Users must be able to read a lifting gripper's rated load while it hangs on the crane, and this label tells them. It goes on the flat, powder-coated outer face of a steel lug. Measured from the lug's base, the face is 92 mm wide up to 22 mm and then narrows evenly to 38 mm at a height of 100 mm. A weld bead takes the lowest 5 mm, and a serial label begins at 51 mm. Expect damp, wiping and gloved hands; 600 a year.

The text should be as large as the face allows, so the label fills most of the room between the weld and the serial label: 68 × 36 mm. Centred 29 mm up, it runs from 11 to 47 mm. The lug is 75 mm wide at the label's top edge, which leaves about 3 mm on each side for placing it by hand.

Self-adhesive polyester film, 0.2 mm thick, stands damp and wiping better than paper, and needs no holes in a load-bearing lug. It is laser cut to shape, so no cutting die is needed for 600 a year. The corners are rounded to R1, because a sharp corner is the first place to lift.

The model, in CadQuery:

```python
"""Rating label."""

import cadquery as cq

LABEL_T = 0.2
LABEL_CORNER = 1
RATING_W = 68
RATING_H = 36
width = RATING_W
height = RATING_H

film = (
    cq.Workplane("XY")
    .rect(width, height)
    .extrude(LABEL_T)
    .edges("|Z")
    .fillet(LABEL_CORNER)
)

result = film
```
